This oil block sits at the centre of a robot hand with three hydraulic fingers and hangs in its frame. Datum: hand axis x=y=0, hub face z=0, y rearward, mm.

Hub: M4 at (12, 12), (−4.4, 16.4), (−12, −12), (4.4, −16.4); 3 mm dowels at (−16.4, 4.4), (16.4, −4.4); finger port (−6.3, −23.7). Pump, 42×47.2, on y=−5, centred at z=31: M4 at x=±16, z=13 and 49; inlet x=−9, outlet x=9. Reservoir neck: M10×1, 10.5 long, y=−33, z=41. Side plates, x=±24.5: M4 at (y, z) (−28, 17), (−10, 19), (−10, 28); dowels (−29, 50), (−19, 17).

It also houses an M10×1 holding valve (nose 33 long, fed 24 below its seat), a 3.5 mm relief ball under 5.5 N, two sensors and a fill coupling (M8×1), and a bleed screw. Pressure 1.5 MPa, relief 1.75. Two a year.

Everything meets at right angles, so I mill one block of 7075 and make every oil way a straight drilling. At two a year a casting has no place.

The block is 55 mm high. That puts the holding valve's side port, 24 mm down, level with the pump outlet at z=31. Two hub screws lie behind the pump's face, so a foot 7 mm thick runs back under the pump to y=22 to take them.

The reservoir's gallery crosses at z=41, y=−13, and joins neck, fill coupling, one sensor and pump inlet. The fingers' gallery lies low, at z=10, y=−24. A riser takes it up to the second sensor and, a little below that, the bleed screw. The riser and the upper gallery, both 4 mm, pass 7 mm apart.

The relief ball sits on a 2 mm hole over the pump outlet: 5.5 N on 3.14 mm² opens at 1.75 MPa. It spills straight into the reservoir's gallery.

The model, in CadQuery:

```python
"""Manifold. The upper gallery joins reservoir, fill coupling and pump inlet. The pump's outlet passes under the relief valve to the holding valve.
The lower gallery joins that valve's nose, the way down to the hub, and the riser to the bleed screw and the fingers' sensor."""

import math
import cadquery as cq

AZIMUTH = {"front": 255, "right": 15, "left": 135}
HUB_Z, HUB_H = 20, 21
RESERVOIR_Z = 82
PORT_Z = 72  # the pump's ports and middle
HUB_SCREW_R = 17
HUB_FEED_R = 24.5
EDGE, LEAD_IN = 0.5, 0.3
MANIFOLD_W, MANIFOLD_FRONT, MANIFOLD_BACK, MANIFOLD_H = 49, -33, -5, 55
FOOT_BACK, FOOT_H = 22, 7
PORT_X, GALLERY_Y = 9, -13  # the pump's ports, and the gallery on the reservoir's side
FEED_Y, FEED_Z, RISER_X, BLEED_Y = -24, 51, -13, -25  # the gallery on the fingers' side, its riser and its bleed screw
HOLD_AT, HOLD_M, HOLD_THREAD_L, HOLD_CHAMBER, HOLD_NOSE_D, HOLD_DEPTH = (12, -25), 10, 9, 27, 7, 34  # cavity of the holding valve
MANIFOLD_Z = HUB_Z + HUB_H
NECK_M = 10
NECK_THREAD_L = 11.5
NECK_BORE = 4
NECK_SEAT_D = 14.2
NECK_SEAT_H = 1.15
VALVE_D = 4.2
VALVE_SEAT_D = 2
VALVE_DEPTH = 19
VALVE_PLUG_L = 6
SIDE_SCREWS, SIDE_DOWELS = [(-28, 58), (-10, 60), (-10, 69)], [(-29, 91), (-19, 58)]
PUMP_SCREWS = [(x, y) for x in (-16, 16) for y in (-18, 18)]
COARSE = {2: 0.4, 2.5: 0.45, 3: 0.5, 4: 0.7, 5: 0.8}
X, Y, Z = cq.Vector(1, 0, 0), cq.Vector(0, 1, 0), cq.Vector(0, 0, 1)


class Drilling:
    def __init__(self, at, along, d, depth, tap=0, tap_depth=0, lead=0):
        self.at, self.along, self.d, self.depth = cq.Vector(at), along, d, depth
        self.tap, self.tap_depth, self.lead = tap, tap_depth, lead


def tapped(at, along, size, length, depth=None, pitch=None):
    """A thread of that length in a core hole, which is two pitches deeper unless its depth is given."""
    pitch = pitch or COARSE[size]
    return Drilling(at, along, round(size - pitch, 2), depth or length + 2 * pitch, size, length)


def reamed(at, along, d, depth):
    """A hole of H7, reamed or bored, with a lead-in."""
    return Drilling(at, along, d, depth, lead=LEAD_IN if d < 8 else EDGE)


def drill(body, holes):
    """Cuts the drillings out of the body."""
    for hole in holes:
        body = body.cut(cq.Solid.makeCylinder(hole.d / 2, hole.depth, hole.at, hole.along))
        if hole.tap:
            body = body.cut(cq.Solid.makeCylinder(hole.tap / 2, hole.tap_depth, hole.at, hole.along))
        if hole.lead:
            body = body.cut(cq.Solid.makeCone(hole.d / 2 + hole.lead, hole.d / 2, hole.lead, hole.at, hole.along))
    return body


def polar(r, angle):
    return r * math.cos(math.radians(angle)), r * math.sin(math.radians(angle)), 0


HUB_TURN = AZIMUTH["right"]
HUB_SCREWS = [polar(HUB_SCREW_R, HUB_TURN + a) for a in (30, 90, 210, 270)]
HUB_DOWELS = [polar(HUB_SCREW_R, HUB_TURN + a) for a in (150, 330)]
HUB_FEED = polar(HUB_FEED_R, AZIMUTH["front"])  # over the drilling to the front arm
GALLERY_H, PORT_H, FEED_H = (z - MANIFOLD_Z for z in (RESERVOIR_Z, PORT_Z, FEED_Z))
VALVE_CONE = (VALVE_D - VALVE_SEAT_D) / 2 / math.tan(math.radians(59))
HOLD_TOP, RISER_TOP = (*HOLD_AT, MANIFOLD_H), (RISER_X, FEED_Y, MANIFOLD_H)
MANIFOLD_HOLES = {
    "back": [*(tapped((x, MANIFOLD_BACK, PORT_H + z), -Y, 4, 7.5) for x, z in PUMP_SCREWS),
             *(Drilling((side * PORT_X, MANIFOLD_BACK, PORT_H), -Y, 3.5, MANIFOLD_BACK - y) for side, y in ((-1, GALLERY_Y), (1, HOLD_AT[1] + 1)))],
    "front": [tapped((0, MANIFOLD_FRONT, GALLERY_H), Y, NECK_M, NECK_THREAD_L, pitch=1), Drilling((0, MANIFOLD_FRONT, GALLERY_H), Y, NECK_BORE, GALLERY_Y - MANIFOLD_FRONT)],
    "bottom": [*(tapped(p, Z, 4, 7.6) for p in HUB_SCREWS[2:]), *(reamed(p, Z, 3, 5) for p in HUB_DOWELS), Drilling(HUB_FEED, Z, 3, FEED_H)],
    "foot": [tapped(p, Z, 4, FOOT_H, FOOT_H) for p in HUB_SCREWS[:2]],
    "top": [tapped((-PORT_X, GALLERY_Y, MANIFOLD_H), -Z, 5, VALVE_PLUG_L + 1.5, MANIFOLD_H - PORT_H + 2.5), tapped((PORT_X, GALLERY_Y, MANIFOLD_H), -Z, 5, VALVE_PLUG_L + 1.5, VALVE_DEPTH),
            Drilling((PORT_X, GALLERY_Y, MANIFOLD_H), -Z, VALVE_SEAT_D, MANIFOLD_H - PORT_H),
            tapped(HOLD_TOP, -Z, HOLD_M, HOLD_THREAD_L, HOLD_CHAMBER, 1), Drilling(HOLD_TOP, -Z, HOLD_NOSE_D, HOLD_DEPTH), Drilling(HOLD_TOP, -Z, 4, MANIFOLD_H - FEED_H + 2),
            tapped(RISER_TOP, -Z, 8, 8.5, 10, 1), Drilling(RISER_TOP, -Z, 4, MANIFOLD_H - FEED_H + 2)],
    "sides": [hole for side in (-1, 1) for hole in (
        tapped((side * MANIFOLD_W / 2, GALLERY_Y, GALLERY_H), X * -side, 8, 8.5, 10, 1), Drilling((side * MANIFOLD_W / 2, GALLERY_Y, GALLERY_H), X * -side, 4, MANIFOLD_W / 2),
        *(tapped((side * MANIFOLD_W / 2, y, z - MANIFOLD_Z), X * -side, 4, 7.1) for y, z in SIDE_SCREWS), *(reamed((side * MANIFOLD_W / 2, y, z - MANIFOLD_Z), X * -side, 3, 5) for y, z in SIDE_DOWELS))]
    + [tapped((MANIFOLD_W / 2, FEED_Y, FEED_H), -X, 4, 6.5, MANIFOLD_W / 2 - RISER_X), tapped((-MANIFOLD_W / 2, BLEED_Y, GALLERY_H), X, 5, VALVE_PLUG_L + 1.5, MANIFOLD_W / 2 + RISER_X)]}
NECK_SEAT = Drilling((0, MANIFOLD_FRONT, GALLERY_H), Y, NECK_SEAT_D, NECK_SEAT_H)

manifold = (
    cq.Workplane("YZ")
    .polyline([(MANIFOLD_FRONT, 0), (FOOT_BACK, 0), (FOOT_BACK, FOOT_H), (MANIFOLD_BACK, FOOT_H), (MANIFOLD_BACK, MANIFOLD_H), (MANIFOLD_FRONT, MANIFOLD_H)])
    .close()
    .extrude(MANIFOLD_W / 2, both=True)
)
for holes in MANIFOLD_HOLES.values():
    manifold = drill(manifold, holes)
manifold = drill(manifold, [NECK_SEAT])
# the relief valve's seat
manifold = manifold.cut(cq.Solid.makeCone(VALVE_SEAT_D / 2, VALVE_D / 2, VALVE_CONE, cq.Vector(PORT_X, GALLERY_Y, MANIFOLD_H - VALVE_DEPTH - VALVE_CONE), Z))
for d, depth in ((HOLD_M - 1, HOLD_CHAMBER), (HOLD_NOSE_D, HOLD_DEPTH)):  # the cavity's steps; the upper leads the valve's nose in
    manifold = manifold.cut(cq.Solid.makeCone(0, d / 2, 0.3 * d, cq.Vector(*HOLD_AT, MANIFOLD_H - depth - 0.3 * d), Z))

result = manifold
```
